A planting arm turns about a fixed gear at up to 100 rpm, and that gear is wanted here, 480 a year. It is screwed to a flat steel wall by two M4 screws, 22 mm either side of the axis. It drives a 17-tooth idler of module 1.5, centred 42.75 mm away, whose teeth begin 5.4 mm from the wall. A 15 mm shaft comes through the wall and needs a ball bearing in the gear, a 6002 of 15 × 32 × 9 mm. Next to the wall, a lip seal of 55 mm bore needs a round seat. The arm's cover slips over the gear by a 64 mm hole. A jammed planter puts about 1.1 kN on the teeth. They run in grease.

The centre distance settles the teeth: 2 × 42.75/1.5 − 17 = 40. Their tips measure 63 mm and pass the cover's 64 mm hole.

The gear is 14 mm thick. The first 5 mm is a plain 55 mm collar for the seal, and the other 9 mm carries the teeth, of which 8.6 mm meet the idler. At 1.1 kN the flanks see about 1.3 GPa, too much for plain steel. 16MnCr5, case-hardened, bears about 1.5 GPa.

The bearing sits inside the toothed part, in a seat 9 mm deep, so the shaft is held in the plane of the tooth load. The screws are countersunk flush between that seat and the tooth roots, with only about 1.5 mm of metal on either side. That is the tight spot.

The blank is turned and hobbed. The seat is ground after hardening, because the quench moves it.

The model, in build123d:

```python
"""Sun gear."""

import math
from functools import cache
from build123d import *

UP = (0, 0, 1)
DOWN = (0, 0, -1)
CUT = Mode.SUBTRACT
MODULE = 1.5
BACKLASH = 0.12
GEAR_W = 9
ARM1_TEETH = (40, 17, 20)
CASE_W = 20
ARM1_W = 25
SUN_SCREWS = [(0, -22), (0, 22)]


def sin(angle):
    return math.sin(math.radians(angle))


def cos(angle):
    return math.cos(math.radians(angle))


def polar(r, angle, about=(0, 0)):
    return about[0] + r * cos(angle), about[1] + r * sin(angle)


def turned(outside, inside=(), edge=0.5):
    """Revolves a profile about z: rows of (diameter, z) from the low end to the high end, both ends chamfered."""
    def broken(rows, way):
        (d0, z0), (d1, z1) = rows[0], rows[-1]
        rows = [(d0 + 2 * way * edge, z0), (d0, z0 + edge), *rows[1:-1], (d1, z1 - edge), (d1 + 2 * way * edge, z1)] if edge else rows
        return [(d / 2, 0, z) for d, z in rows]
    inner = broken(inside, 1) if inside else [(0, 0, outside[0][1]), (0, 0, outside[-1][1])]
    add(Solid.revolve(Face(Wire.make_polygon(broken(outside, -1) + inner[::-1])), 360, Axis.Z))


def steps(start, *rows):
    """A stepped profile from z = start: each row is a diameter and the z where it ends."""
    return [point for (d, z), low in zip(rows, [start, *(z for _, z in rows)]) for point in ((d, low), (d, z))]


def drill(d, way, *points, depth=None):
    """Holes along way: right through, or so deep from each point."""
    for p in points:
        start = Vector(p) - Vector(way) * (0 if depth else 2000)
        add(Solid.make_cylinder(d / 2, depth or 4000, Plane(start, z_dir=way)), mode=CUT)


def round_section(d, wall, length):
    """Round tube from z = 0."""
    turned(steps(0, (d, length)), steps(0, (d - 2 * wall, length)), edge=0)


def involute(base, r):
    return math.degrees(math.sqrt(max((r / base) ** 2 - 1, 0)) - math.acos(min(base / r, 1)))


def toothed(teeth, root, flank, half):
    """A toothed face, one tooth on +x: flank is three radii of its curve, half gives half a tooth's angle at a radius."""
    edges = []
    for k in range(teeth):
        at = 360 * k / teeth
        point = lambda r, way, turn=at: polar(r, turn + way * half(r))
        edges += [Edge.make_three_point_arc(*(point(r, way) for r in flank)) for way in (-1, 1)]
        edges += [Edge.make_line(point(root, way), point(flank[0], way)) for way in (-1, 1) if root < flank[0]]
        edges.append(Edge.make_three_point_arc(point(flank[2], -1), polar(flank[2], at), point(flank[2], 1)))
        edges.append(Edge.make_three_point_arc(point(root, 1), polar(root, at + 180 / teeth), point(root, -1, at + 360 / teeth)))
    face = Face(Wire(edges))
    return face if face.normal_at().Z > 0 else -face


def gear_face(teeth):
    """Involute teeth of 20 degrees."""
    pitch = MODULE * teeth / 2
    base, root, tip = pitch * cos(20), pitch - 1.25 * MODULE, pitch + MODULE
    half = lambda r: 90 / teeth - math.degrees(BACKLASH / 2 / pitch) + involute(base, pitch) - involute(base, r)
    return toothed(teeth, root, [max(root, base), pitch, tip], half)


def teeth_on(teeth, low, high, bore=0, turn=0):
    face = gear_face(teeth)
    add(Pos(0, 0, low) * Rot(0, 0, turn) * Solid.extrude(Face(face.outer_wire(), [Wire.make_circle(bore / 2)]) if bore else face, (0, 0, high - low)))


BEARINGS = {"6002": (15, 32, 9), "6005": (25, 47, 12), "6206": (30, 62, 16)}  # ISO 15
SEATS = {size: outside - 0.012 for size, (_, outside, _) in BEARINGS.items()}  # M7
SUNK = 2.24  # a countersink, in diameters of its screw


def countersink(d, z, *points):
    """Clearance holes for ISO 10642 screws, their heads flush with z."""
    drill(d + 0.5, UP, *points)
    for x, y in points:
        add(Solid.make_cone(0, SUNK * d / 2, SUNK * d / 2, Plane((x, y, z - SUNK * d / 2))), mode=CUT)


SUN_T = ARM1_W + GEAR_W - CASE_W
SUN_COLLAR = 55


@cache
def make_sun_gear():
    with BuildPart() as gear:  # seat for a 6002; the seal sits on its plain collar
        teeth_on(ARM1_TEETH[0], SUN_T - GEAR_W, SUN_T, 26)
        round_section(SUN_COLLAR, (SUN_COLLAR - 26) / 2, SUN_T - GEAR_W)
        drill(SEATS["6002"], DOWN, (0, 0, SUN_T), depth=9)
        countersink(4, SUN_T, *SUN_SCREWS)
    return gear.part


result = make_sun_gear()
```
